- Job: let hot air out into the pellets of a drying hopper, and keep the pellets out of the air pipe.
- Datum: the hopper's axis, and the underside of the ring that carries the part. The ring is 213.9 mm inside and 220 mm outside.
- Air: 3.2 m³/min at up to 160 °C, coming from above through a pipe of 66 mm bore. The part should add little resistance.
- Pellets: 2.5 to 4 mm, all round it and sinking slowly past.
- The air carries some dust, which must not collect inside.
- Room: the hopper's wall is at 245 mm radius at the datum, and closes in by 0.84 mm for each millimetre down.
- Yearly need: 800.

Pellets of 2.5 mm call for openings of 2 mm. Slots give more area than round holes of that width, so I use 288 slots of 2 × 18 mm. Together they open about 10,100 mm², three times the pipe, and the air leaves at only 5.3 m/s.

A cone pointing down lets pellets slide past. It starts under the ring at 216 mm inside diameter and narrows over 110 mm of height to 44 mm, at 52°. The tip stays open: dust slides out, and pellets cannot rise into it.

The slots run down the slope in five rows. The upper three have 72 each. With 72 in the lowest row, only about 1 mm of metal would be left between slots, and little more than 2 mm in the row above, so these two rows have 36.

The blank is 0.91 mm stainless sheet, slotted flat on the laser. It is then curved in small steps and seam-welded. Spinning first would mean cutting 288 slots in a finished cone.

The part in CadQuery (millimetres):

```python
"""Diffuser cone. A screen whose slots have three times the area of the pipe's bore. Fines slide out of its open tip, into which pellets cannot rise."""

import math
import cadquery as cq

G20 = 0.91
G11 = 3.04
DIFFUSER_R = 110
DIFFUSER_TIP_R, DIFFUSER_DROP = 22, 110
SLIT, SLIT_PITCH, SLIT_FIRST = (2, 18), 23, 17  # narrower than a pellet; the rows' middles, down the slope from the top edge
SLITS = (72, 72, 72, 36, 36)  # in each row

DIFFUSER_TOP_R = DIFFUSER_R - G11 + 1  # inside the cone, where it meets its ring
DIFFUSER_SLOPE = math.atan2(DIFFUSER_DROP, DIFFUSER_TOP_R - DIFFUSER_TIP_R)

run, rise = math.cos(DIFFUSER_SLOPE), math.sin(DIFFUSER_SLOPE)
slope = cq.Plane(origin=(DIFFUSER_TOP_R, 0, 0), xDir=(run, 0, rise), normal=(-rise, 0, run))

part = (
    cq.Workplane("XZ")
    .polyline([
        (DIFFUSER_TOP_R, 0),
        (DIFFUSER_TIP_R, -DIFFUSER_DROP),
        (DIFFUSER_TIP_R + G20 * rise, -DIFFUSER_DROP - G20 * run),
        (DIFFUSER_TOP_R + G20 * rise, -G20 * run),
    ])
    .close()
    .revolve(360, (0, 0, 0), (0, 1, 0))
)

for row, count in enumerate(SLITS):
    slot = (
        cq.Workplane(slope)
        .workplane(offset=-2 * G20)
        .center(-SLIT_FIRST - row * SLIT_PITCH, 0)
        .slot2D(SLIT[1], SLIT[0])
        .extrude(3 * G20)
        .val()
    )
    slots = (
        cq.Workplane("XY")
        .polarArray(0, 180 / count, 360, count)
        .eachpoint(lambda loc: slot.moved(loc))
    )
    part = part.cut(slots)

result = part
```
